Under the tail of a moving simulator deck, the steel frame needs a cover. It must come off from below for access to cables and hoses.

Measure aft from the centreline of the last cross beam, and sideways from the deck's middle.

- The cross beam takes M6 screws 22 mm aft, at ±100, ±985, ±1,180, ±1,650 and ±2,000 mm.
- The tail sill takes M6 screws 542 mm aft, at ±500 and ±1,500 mm.
- The frame is 4,563 mm wide for the first 200 mm, then narrows at 45° on both sides to its end at 582 mm. The cover must not stand out beyond it.
- A 300 mm air pipe passes through, centred 352 mm aft and 110 mm to the left. It reaches 333 mm below the frame, where a duct with cables inside joins it. One of them is the deck's 400 V supply.
- Both rear corners must breathe, and let spilt water or oil out.
- The deck accelerates at up to 0.6 g, and a runaway jack is braked at 1.1 g. One cover is needed per machine, 20 a year.

Only its own weight and the deck's motion load this cover, so I make it a flat 3 mm sheet of 5052 aluminium, laser-cut and painted. It weighs about 19 kg, shared by 14 screws, and two people can lower it.

The front edge lies on the cross beam's centreline, which leaves the other half of the beam for the next panel. The outline follows the frame and stops about 1 mm inside it at the tail, so no sharp edge stands out.

The pipe's hole is 306 mm, 3 mm clear all round. It is a closed circle, since a split panel would need a joint strip. The price is that duct and cables must be parted before the panel comes right away, with the deck lowered, and both its motion and the 400 V supply locked off first.

In each rear corner a 20 × 700 mm slot lets air through, and three 30 mm holes drain what collects there. The usual 6.6 mm hole would leave an M6 screw only 0.3 mm each way. That is too little for a welded frame: 20 °C of warming alone shifts the outermost holes by about 0.5 mm against the steel. So all 14 screw holes are 9 mm, for 1.5 mm each way, with an 18 mm washer under each head. The cover is then lined up inside the frame before the screws are tightened.

The model, in CadQuery:

```python
"""Tail belly. x runs forward and y to the left; the cross beam's centreline is at x = -2350, and the cover's underside at z = 0."""

import math
import cadquery as cq


def tan(angle):
    return math.tan(math.radians(angle))


BOTH = (-1, 1)
SCREW_HOLE = 9  # leaves an M6 screw 1.5 mm each way, under an 18 mm washer
DOOR_PITCH = 800
SIDE_DOORS = 7
SIDE_FORE = 3050
SIDE_AFT = SIDE_FORE - SIDE_DOORS * DOOR_PITCH
BELLY_HALF, END_HALF, SIDE_LEAN = 2280, 1900, 29
SKIN = 3
SILL_W = 80
CROSS_BEAM = -2350
HATCH_SCREWS = (100, 985, 1180, 1650)
STRIP_SCREWS = 2000
SCREW_ROW = 22
TAIL_SLOT, TAIL_DRAINS = (-2525, 1450, -2505, 2150), [(-2810, y, 30) for y in (1350, 1500, 1650)]  # a vent and drain holes in each corner of the tail
SILL_SCREWS = (-1500, -500, 500, 1500)
RISER_D = 300
RISER_Y = 110


def corners(z):
    """The deck's outline at height z, anticlockwise round the tail from the left side's aft end."""
    half = BELLY_HALF + z * tan(SIDE_LEAN)
    tail = SIDE_AFT - (half - END_HALF)
    return [(SIDE_AFT, half), (tail, END_HALF), (tail, -END_HALF), (SIDE_AFT, -half)]


TAIL_X = corners(SKIN)[1][0]
RISER_X = TAIL_X + SILL_W + RISER_D / 2

TAIL_BELLY_SCREWS = [(CROSS_BEAM - SCREW_ROW, s * y) for y in (*HATCH_SCREWS, STRIP_SCREWS) for s in BOTH]
TAIL_BELLY_SCREWS += [(TAIL_X + SILL_W / 2, y) for y in SILL_SCREWS]

rounds = [*[(x, y, SCREW_HOLE) for x, y in TAIL_BELLY_SCREWS], (RISER_X, RISER_Y, RISER_D + 6), *[(x, s * y, d) for x, y, d in TAIL_DRAINS for s in BOTH]]

rim = corners(SKIN - 2)
result = (
    cq.Workplane("XY")
    .polyline([(CROSS_BEAM, rim[0][1]), *rim, (CROSS_BEAM, rim[-1][1])])
    .close()
    .extrude(SKIN)
)

holes = cq.Workplane("XY")
for x, y, d in rounds:
    holes = holes.moveTo(x, y).circle(d / 2)
result = result.cut(holes.extrude(SKIN))

x0, y0, x1, y1 = TAIL_SLOT
slots = (
    cq.Workplane("XY")
    .pushPoints([((x0 + x1) / 2, s * (y0 + y1) / 2) for s in BOTH])
    .rect(x1 - x0, y1 - y0)
    .extrude(SKIN)
)
result = result.cut(slots)
```
